The lifting deck of our cart carrier has two long steel rails whose inner faces are 340 mm apart. Somewhat ahead of their middle they need a cross-piece, welded in, that keeps them parallel and supports the deck sheet. Heights are from the floor with the deck down: the sheet's underside is at 314 mm, and a fixed plate below has its top at 285 mm. The deck must not touch that plate. Fore and aft, batteries lift out behind it and lift rollers go in ahead of it, with 139 mm between the two. Take half of a full cart as the worst load, 2.2 kN, shared by two points 28 mm in from the rails. The frame is powder coated in an oven after welding. 60 a year.

Only 29 mm lie between the deck sheet and the fixed plate, so a 40 mm square tube would hit the plate by 11 mm. Rectangular tube of 40 × 20 × 3 mm, laid flat against the sheet, leaves 9 mm free.

It is S235 like the rails, sawn square to 340 mm and welded at both ends. The load bends it with 1.1 kN × 28 mm = 31 N m even if the ends are taken as hinged. With a section modulus of about 1,760 mm³ that is 18 MPa. The width of 40 mm gives long weld seams against racking and fits easily between batteries and rollers.

Welding closes both ends, and the trapped air would expand in the coating oven. A 5 mm vent hole lets it out. The hole is at mid-length, halfway up the narrow side wall, where bending stress is lowest.

CAD program (OpenSCAD, mm):

```openscad
// Flat tube. The origin is its middle, not the floor; z runs along its length, x across its width and y through its height.

$fn = 96;

RAIL = 40;
RAIL_WALL = 3;
RAIL_R = 4.5;
RAIL_Y = 190;
FLAT_TUBE_H = 20;
eps = 0.01;

module rounded_rectangle(width, height, r) {
    offset(r = r)
        square([width - 2 * r, height - 2 * r], center = true);
}

module bore(d, z0, z1) {
    translate([0, 0, z0 - eps])
        cylinder(d = d, h = z1 - z0 + 2 * eps);
}

module box_tube(length, height = RAIL) {
    linear_extrude(height = length, center = true)
        difference() {
            rounded_rectangle(RAIL, height, RAIL_R);
            rounded_rectangle(RAIL - 2 * RAIL_WALL, height - 2 * RAIL_WALL, RAIL_R - RAIL_WALL);
        }
}

difference() {
    box_tube(2 * RAIL_Y - RAIL, FLAT_TUBE_H);
    translate([RAIL / 2, 0, 0])
        rotate([0, -90, 0])
            bore(5, 0, RAIL_WALL);
}
```
